- Carries an upright servo motor on top of a focus slide, in line with the ball screw below.
- Datum: the screw's axis, at the height of the seats on top of the slide's body; the horns beside them rise 26 mm higher.
- Body: a channel 130 mm wide runs down its middle. The seats beside it reach from 45 mm behind the axis, where a back plate stands, to 10 mm in front. Each has an M6 thread, 76 mm to the side and 18 mm behind the axis. Two upright horns, 171 mm apart, bound the seats.
- Motor: 1.7 kg, flange 60 mm square and 8 mm thick, pilot 50 mm in diameter and 3 mm long. Four M5 screws, 16 mm long, come from above on a 70 mm circle at 45°.
- Torque: 3.8 N m at peak.
- A 34 mm coupling ends 3 mm below the datum.
- 24 a year, for a clean room.

The plate bridges the channel and centres the motor over the screw. The loads are small: 3.8 N m over 152 mm puts 25 N on each of its two M6 screws.

I mill it from 6061-T6. The pilot's bore and all the screw holes are made in one set-up. That alone doesn't centre the motor: the mounting holes are 6.6 mm, so the plate can shift 0.3 mm either way on its M6 screws, which is too much for a small coupling. So the plate is set before coupling and motor go on: a dial gauge clamped to the ball screw's end sweeps the bore, the plate is moved until the two axes agree within 0.1 mm, and then the M6 screws are tightened.

It is 170 mm wide and drops between the horns with 0.5 mm on each side. As drawn, its rear edge touches the back plate, so the plate can't be moved backward when it is set: that edge must be milled 0.5 mm shorter, which is more than the 0.3 mm that the M6 screws allow. In front it reaches 34 mm from the axis, 24 mm beyond the body, because the motor's flange needs 30 mm there.

At 12 mm thick it gives the M5 screws a full 8 mm of thread, and they don't come through below. The 50 mm bore goes right through, with a 1 mm chamfer for the pilot, so the 34 mm coupling can be drawn out through it once the motor is off.

CAD program (CadQuery, mm):

```python
"""Motor plate."""

import cadquery as cq

CLEARANCE = {3: 3.4, 4: 4.5, 5: 5.5, 6: 6.6, 8: 9, 10: 11, 12: 13.5, 16: 17.5}
LEAD_IN = 1
SCREW_X = 65
BACK_PLATE = (20, 440, 430)
MOTOR_PLATE_W = 170
MOTOR_PLATE_T = 12
MOTOR_PLATE_SCREWS = [(-18, -76), (-18, 76)]
MOTOR_PILOT = 50

back = BACK_PLATE[0] - SCREW_X

plate = (
    cq.Workplane("XY", origin=(back, 0, 0))
    .box(34 - back, MOTOR_PLATE_W, MOTOR_PLATE_T, centered=(False, True, False))
)

# A 45 degree chamfer at the mouth of the pilot bore
plate = (
    plate.faces(">Z").workplane(origin=(0, 0, 0))
    .hole(MOTOR_PILOT)
    .faces(">Z").edges("%CIRCLE")
    .chamfer(LEAD_IN)
)

result = (
    plate.faces(">Z").workplane(origin=(0, 0, 0))
    .polarArray(70 / 2, 45, 360, 4)
    .hole(5)
    .faces(">Z").workplane(origin=(0, 0, 0))
    .pushPoints(MOTOR_PLATE_SCREWS)
    .hole(CLEARANCE[6])
)
```
